This plate is the chassis of a 38 kg indoor robot, 1,000 a year, inside a round skirt of 232 mm inner radius; coordinates are x left and y back from its centre, in mm. It clears wheels 170 across and 45 wide at (±190, 0) and their axle clamps, 25 wide and 48 long, at (±137, 0), and takes casters on 35 x 35 M4 patterns at (±84, −175) and (±84, 178), pivot brackets on 22 x 14 M5 patterns at (±137, −141) with 4 mm dowels 10 either side in y, M8 spring bolts at (±137, 48), M6 post screws at (±80, 20) and (±80, 40), and M5 pillars at (±92, −118) and (±125, 88), while covers, battery and electronics use M3 and M4 screws. The posts bring in up to 58 N m from a push, and weight down here helps the robot stand.

Since weight is wanted low down, I choose 6 mm steel, about 6 kg, where aluminium would give 2 kg. It is laser-cut and zinc plated, with its holes drilled, reamed and tapped in a jig. The outline is a 226 mm radius disc, 6 mm inside the skirt. Wheel wells leave 4 mm beside each tyre and 5 mm at its ends, and smaller wells clear the axle clamps.

Between those wells the plate is 199 mm wide. Less a 20 mm cable hole and two post holes, 166 mm remain: 58 N m / (166 x 6² / 6) = 58 MPa, a quarter of yield. Thinner steel would also carry that, but 6 mm gives M4 and M5 screws a full thread without loose nuts. The dowel holes are reamed to 3.97 mm for a press fit, so the brackets are located by pins and not by screw clearance.

CAD program (FreeCAD, mm):

```python
"""Base plate."""

import math
import FreeCAD as App
import Part
from FreeCAD import Vector

SIDES = (1, -1)  # left, right
CLEAR = {2.5: 2.9, 3: 3.4, 4: 4.5, 5: 5.5, 6: 6.6}  # clearance holes by thread
DOWEL_PRESS = 3.97


def four(x, y):
    """The corners of a rectangle about the origin."""
    return [(sx * x, sy * y) for sx in SIDES for sy in SIDES]


def both(points):
    """Points on the left, and their twins on the right."""
    return [(side * p[0], *p[1:]) for side in SIDES for p in points]


def around(radius, angle):
    """A place in plan, so many degrees from the front toward the left."""
    return radius * math.sin(math.radians(angle)), -radius * math.cos(math.radians(angle))


PLATE_T = 6
PLATE_R = 226
WHEEL_R, WHEEL_W, TRACK = 85, 45, 380
CASTERS = both([(84, -175), (84, 178)])
CASTER_HOLES = four(17.5, 17.5)
ARM_X = 137
BLOCK_W = 25
BLOCK_L = 44
PIVOT_Y = -141
BRACKET_HOLES = four(11, 7)
BRACKET_DOWELS = [(0, -10), (0, 10)]
SPRING_Y = 48
TRAY_Y = 127
TRAY_HOLES = four(81, 55)
CONTACT_BLOCK_Y = 214.5
CONTACT_SCREW_X = 12
DRIVER_Y, DRIVER_HOLES = -89, four(70, 30)
CLIFFS, CLIFF_HOLES = [(216, 0), (216, 40), (216, -40)], [(-12, 0), (12, 0)]  # radius, angle
BUMP_ANGLES = (11, -11, 56, -56)
BUMP_R = 224
BUMP_BRACKET_HOLES = both([(9, 12.5)])
PLATE_GROMMETS = [(0, -153), (0, 22)]
PLATE_GROMMET_D = 20
PILLARS = both([(92, -118), (125, 88)])
LAMP_ANGLE = 29
LAMP_BRACKET_R = 207
LAMP_BRACKET_HOLES = [(-8, 10), (8, 10)]
FRONT_LUGS = both([(40, -204), (182, -100)])
REAR_LUGS = both([(104, 180), (180, 105)])
POST_X = 80
POST_Y = 30
POST_CORES = [(0, -10), (0, 10)]


def block(x, y, width, length):
    """A box through the plate, centred on a point in plan."""
    return Part.makeBox(width, length, PLATE_T, Vector(x - width / 2, y - length / 2, 0))


def drill(shape, points, d, depth):
    """Plain holes from the underside up."""
    return shape.cut([Part.makeCylinder(d / 2, depth, Vector(x, y, 0)) for x, y in points])


def shifted(points, by):
    return [(x + by[0], y + by[1]) for x, y in points]


def radial(radius, angle):
    """A place on the base whose -y points outward."""
    return App.Placement(Vector(*around(radius, angle), 0), App.Rotation(Vector(0, 0, 1), angle))


def in_plan(place, points):
    return [tuple(place.multVec(Vector(x, y, 0)))[:2] for x, y in points]


CASTER_SCREWS = [p for at in CASTERS for p in shifted(CASTER_HOLES, at)]
BRACKET_SCREWS = [p for at in both([(ARM_X, PIVOT_Y)]) for p in shifted(BRACKET_HOLES, at)]
BRACKET_PINS = [p for at in both([(ARM_X, PIVOT_Y)]) for p in shifted(BRACKET_DOWELS, at)]
CLIFF_SCREWS = [p for at in CLIFFS for p in in_plan(radial(*at), CLIFF_HOLES)]
BUMPER_SCREWS = [p for angle in BUMP_ANGLES for p in in_plan(radial(BUMP_R, angle), BUMP_BRACKET_HOLES)]
LAMP_BRACKET_SCREWS = [p for side in SIDES for p in in_plan(radial(LAMP_BRACKET_R, side * LAMP_ANGLE), LAMP_BRACKET_HOLES)]
POST_SCREWS = [p for at in both([(POST_X, POST_Y)]) for p in shifted(POST_CORES, at)]
TRAY_SCREWS, DRIVER_SCREWS = shifted(TRAY_HOLES, (0, TRAY_Y)), shifted(DRIVER_HOLES, (0, DRIVER_Y))
CONTACT_SCREWS, SPRINGS = both([(CONTACT_SCREW_X, CONTACT_BLOCK_Y)]), both([(ARM_X, SPRING_Y)])

plate = Part.makeCylinder(PLATE_R, PLATE_T)
for x, y in both([(TRACK / 2 + WHEEL_W / 2, 0)]):  # wells for the wheels
    plate = plate.cut(block(x, y, 2 * WHEEL_W + 8, 2 * WHEEL_R + 10))
for x, y in both([(ARM_X, 0)]):  # and for their axle clamps and leads
    plate = plate.cut(block(x, y, BLOCK_W + 50, BLOCK_L + 14))
plate = plate.removeSplitter()
plate = plate.makeFillet(5, [e for e in plate.Edges if e.BoundBox.ZLength > PLATE_T / 2])

plate = drill(plate, CLIFF_SCREWS, 3, PLATE_T)
plate = drill(plate, FRONT_LUGS + REAR_LUGS + BUMPER_SCREWS + TRAY_SCREWS + DRIVER_SCREWS + CONTACT_SCREWS + LAMP_BRACKET_SCREWS + CASTER_SCREWS, 4, PLATE_T)
plate = drill(plate, BRACKET_SCREWS, 5, PLATE_T)
plate = drill(plate, BRACKET_PINS, DOWEL_PRESS, PLATE_T)
plate = drill(plate, SPRINGS, 8, PLATE_T)
plate = drill(plate, PILLARS, CLEAR[5], PLATE_T)
plate = drill(plate, POST_SCREWS, CLEAR[6], PLATE_T)
plate = drill(plate, PLATE_GROMMETS, PLATE_GROMMET_D, PLATE_T)

result = plate
Part.show(result)
```
